- The central part of an air-cooled heat sink: it passes about 140 W to air that flows along y.
- Datum: centre of the copper base's top face, z up.
- Stands on that base, which is 116 mm long in y. Five grooves 7.5 mm wide cross its top along x, at y = 0, ±8.5 and ±23; the heat pipes' flattened lower legs fill them to 0.1 mm below the top, and solder levels the rest.
- Finned blocks adjoin it at x = -18 and x = +18.
- Five straight 6 mm heat pipes cross it along x, at (y, z) = (0, 45), (±37, 45) and (±22.5, 29). They slide in from the sides and must pass heat to it all round.
- A baffle lies at z = 56.4; air shouldn't escape upward.
- Air: 3 m/s at the face, 100 Pa loss at most.
- Room along y: 118 mm.
- Needed: 5,000 a year, for a mid-priced server part.

Pressure loss sets the gap. At 1.4 mm, friction over 116 mm is about 52 Pa; at 1.0 mm it would be about 111 Pa. With 0.4 mm aluminium that makes a 1.8 mm pitch, and 20 fins fill the 36 mm between the neighbours.

At 100,000 fins a year I choose a progressive die and 1050 strip, nickel plated so that it takes solder. Each fin is 55.5 mm high, which leaves 0.9 mm under the baffle. Folded flanges at foot and top reach the next fin: the feet give a soldering face on the base, and the tops close the roof. Three rows of locks zip the fins together.

Pipe holes are 6.2 mm, for 0.1 mm of solder all round. Their collars also reach the next fin, so the pipe touches metal along the whole stack. A pocket 2.3 mm wide above each hole takes the paste.

CAD program (FreeCAD, mm):

```python
"""Middle fins, drawn lying down: x here is the brief's -y, y is its z (up), and the fins stack along z, from the brief's x = 18 toward -x."""

import math

import FreeCAD as App
import Part
from FreeCAD import Vector

BASE_L = 116
PIPE_D = 6
TALL_PIPES = [(-23, -37, 45), (0, 0, 45), (23, 37, 45)]  # each (y of its leg in the base, y in the fins, height in the fins); these bend down beyond the brief's x = -18
SHORT_PIPES = [(-8.5, -22.5, 29), (8.5, 22.5, 29)]  # likewise; these bend down beyond x = 18
PIPES = TALL_PIPES + SHORT_PIPES
SOLDER_GAP = 0.1  # all round a pipe, in collars and grooves
FIN_T, FIN_PITCH, FIN_H, FIN_R = 0.4, 1.8, 55.5, 3
LONG_FIN = BASE_L
MIDDLE_COUNT = 20
COLLAR_D = PIPE_D + 2 * SOLDER_GAP
POCKET_W, POCKET_H = 2.3, 5.8  # solder pocket, from the pipe's axis up
LOCK_ROWS = (-36, 0, 36)  # zipper locks: a tab with a window, between two slits
TAB_W, WINDOW_W, SLIT_W, SLIT_DEPTH = 4, 0.9, 0.5, 2 * FIN_T
SLITS = [row + side * (TAB_W + SLIT_W) / 2 for row in LOCK_ROWS for side in (-1, 1)]
SEAM_W, SEAM_DEPTH = 0.3, 0.08  # the seam that each flange leaves where it butts on the next fin's fold


def pipe_openings(d, depth, wall=0):
    """Round openings with the solder pocket above them; with a wall, the outside of their collars."""
    r = d / 2 + wall
    pocket_r = POCKET_W / 2 + wall
    top = POCKET_H + wall
    left = Vector(-pocket_r, math.sqrt(r**2 - pocket_r**2), 0)
    right = Vector(pocket_r, left.y, 0)
    top_left = Vector(-pocket_r, top - pocket_r, 0)
    top_right = Vector(pocket_r, top - pocket_r, 0)
    outline = Part.Wire([
        Part.Arc(left, Vector(0, -r, 0), right).toShape(),
        Part.LineSegment(right, top_right).toShape(),
        Part.Arc(top_right, Vector(0, top, 0), top_left).toShape(),
        Part.LineSegment(top_left, left).toShape(),
    ])
    opening = Part.Face(outline).extrude(Vector(0, 0, depth))
    return [opening.translated(Vector(y, z, 0)) for _, y, z in PIPES]


def fin_roof(length):
    """(from, to) of each roof flange."""
    windows = [row + side * WINDOW_W / 2 for row in LOCK_ROWS for side in (-1, 1)]
    ends = sorted([FIN_R - length / 2, length / 2 - FIN_R] + windows)
    return list(zip(ends[::2], ends[1::2]))


length = LONG_FIN
count = MIDDLE_COUNT
depth = count * FIN_PITCH

# the zipper die locks each fin to the next; only the locks' slits and windows are drawn
plate = Part.makeBox(length, FIN_H, FIN_T, Vector(-length / 2, 0, 0))
top_corners = [
    edge
    for edge in plate.Edges
    if edge.CenterOfMass.y > FIN_H - 0.01 and abs(edge.CenterOfMass.x) > length / 2 - 0.01
]
plate = plate.makeFillet(FIN_R, top_corners)
plates = [plate.translated(Vector(0, 0, i * FIN_PITCH)) for i in range(count)]

floor = Part.makeBox(length, FIN_T, depth, Vector(-length / 2, 0, 0))
flanges = [
    Part.makeBox(end - start, FIN_T, depth, Vector(start, FIN_H - FIN_T, 0))
    for start, end in fin_roof(length)
]

# the zipper die can't leave a collar a C, so it runs round the pocket too
collars = pipe_openings(COLLAR_D, depth, FIN_T)
stack = floor.multiFuse(flanges + collars + plates)

slits = [
    Part.makeBox(SLIT_W, 2 * SLIT_DEPTH, depth, Vector(x - SLIT_W / 2, FIN_H - SLIT_DEPTH, 0))
    for x in SLITS
]
seams = [
    Part.makeBox(
        length, 2 * SEAM_DEPTH, SEAM_W,
        Vector(-length / 2, FIN_H - SEAM_DEPTH, (i + 1) * FIN_PITCH - SEAM_W),
    )
    for i in range(count)
]

result = stack.cut(pipe_openings(COLLAR_D, depth)).cut(slits).cut(seams).removeSplitter()
Part.show(result)
```
